Thumb button in the front end of a handbrake grip.

- It slides 6 mm in a hole 17.9 mm high and 13.3 mm wide with 4.5 mm corners. The grip's end face leans 28°, its lower edge forward. With the button out, that face crosses the axis 17.5 mm in front of the button's rear face; the wall behind it measures 3 mm along the axis.
- It must still stand proud of the grip when fully pressed.
- Behind it a coil spring, 13 mm outside and 10.8 mm inside, pushes it out with 15 to 23 N.
- A nylon rod 4 mm thick enters from behind. Its central nose, up to 8 mm high, takes the push; the nose's end leans 28° like the grip's and crosses the axis 26 mm in front of the button's rear face; two prongs, 8.2 mm over their outsides, end in barbs 9.4 mm across, whose catching faces stand 7.2 mm in front of the button's rear face.
- It goes on after the spring, by hand, and must not pull off.
- A careless shove can reach 100 N.
- It should stand out against dark trim; skin, sweat and sun from -30 to 80 °C. We need 300,000 a year.

A bright button is easy to find on a dark grip, and ABS is the plastic that takes chrome plating well, so it is moulded in ABS and plated.

The section is 17.6 × 13 mm at the rear and narrows forward by 0.75° of draft, which leaves about 0.3 to 0.45 mm a side in the hole, and up to 0.5 mm when it is pressed. The front leans 28° like the grip's end and stands 11.5 mm proud, so 5.5 mm remain when it is pressed. Its edges are rounded 2.5 mm for the thumb.

Inside is a socket 8.6 mm high and 6 mm wide, ending 3 mm short of the front. The rod's nose bottoms there, so a shove passes straight into the rod and not through the barbs. The barbs snap into two windows, top and bottom, that start 7 mm from the rear; each needs a small slide in the mould. The rear face round the socket is the spring's seat.

The part in FreeCAD (millimetres):

```python
"""Button. X runs forward along the grip and Y up, from the brake lever's pivot: the rear face lies at X = 272, the button's axis at Y = 74.5."""

from math import radians, tan
import FreeCAD as App
import Part
from FreeCAD import Vector

GRIP_Y = 74.5
DRAFT = 0.5
END_SLANT = 28
BUTTON_X, BUTTON_END, BUTTON_H, BUTTON_W, BUTTON_R = 272, 301, 17.6, 13, 4.5
BAR_H = 9.4
SOCKET_L = 7
BARB = 0.6
END_WALL = 3
BUTTON_DRAFT = 0.75
SOCKET_W = 6


def slanted(x0, x1, slant0, slant1):
    """The corners between two slanted cuts across the grip's axis."""
    corners = (x0, slant0, 180), (x1, slant1, 180), (x1, slant1, -70), (x0, slant0, -70)
    return [(x + tan(radians(slant)) * drop, GRIP_Y - drop) for x, slant, drop in corners]


def between(*cuts):
    points = [Vector(x, y, -50) for x, y in slanted(*cuts)]
    return Part.Face(Part.makePolygon(points + points[:1])).extrude(Vector(0, 0, 100))


def across(x, height, width, radius):
    """A rounded rectangle across the grip's axis."""
    u, v = height / 2 - radius, width / 2 - radius
    corners = (u, v, 0), (-u, v, 90), (-u, -v, 180), (u, -v, 270)
    arcs = [
        Part.makeCircle(radius, Vector(cu, cv, 0), Vector(0, 0, 1), angle, angle + 90)
        for cu, cv, angle in corners
    ]
    edges = []
    for arc, following in zip(arcs, arcs[1:] + arcs[:1]):
        edges += [arc, Part.makeLine(arc.Vertexes[-1].Point, following.Vertexes[0].Point)]
    wire = Part.Wire(edges)
    # Local x, y and z turn to Y, Z and X
    wire.Placement = App.Placement(Vector(x, GRIP_Y, 0), App.Rotation(Vector(1, 1, 1), 120))
    return wire


def tapered(x, height, width, radius, length, draft):
    inset = length * tan(radians(draft))
    rear = across(x, height, width, radius)
    front = across(x + length, height - 2 * inset, width - 2 * inset, radius - inset)
    return Part.makeLoft([rear, front], True, True)


def button_room():
    room = tapered(BUTTON_X, BAR_H - 2 * BARB + 0.4, SOCKET_W, 1, 40, DRAFT)
    return room.common(between(BUTTON_X - 20, BUTTON_END - END_WALL, END_SLANT, END_SLANT))


def button_windows():
    """For the release rod's barbs"""
    width = SOCKET_W + 0.4
    return Part.makeBox(4, 60, width, Vector(BUTTON_X + SOCKET_L, GRIP_Y - 30, -width / 2))


button = tapered(BUTTON_X, BUTTON_H, BUTTON_W, BUTTON_R, 40, BUTTON_DRAFT)
button = button.common(between(BUTTON_X - 20, BUTTON_END, END_SLANT, END_SLANT))
end = max(button.Faces, key=lambda face: face.CenterOfMass.x)
button = button.makeFillet(2.5, end.Edges)
button = button.cut(button_room()).cut(button_windows())

result = button
Part.show(result)
```
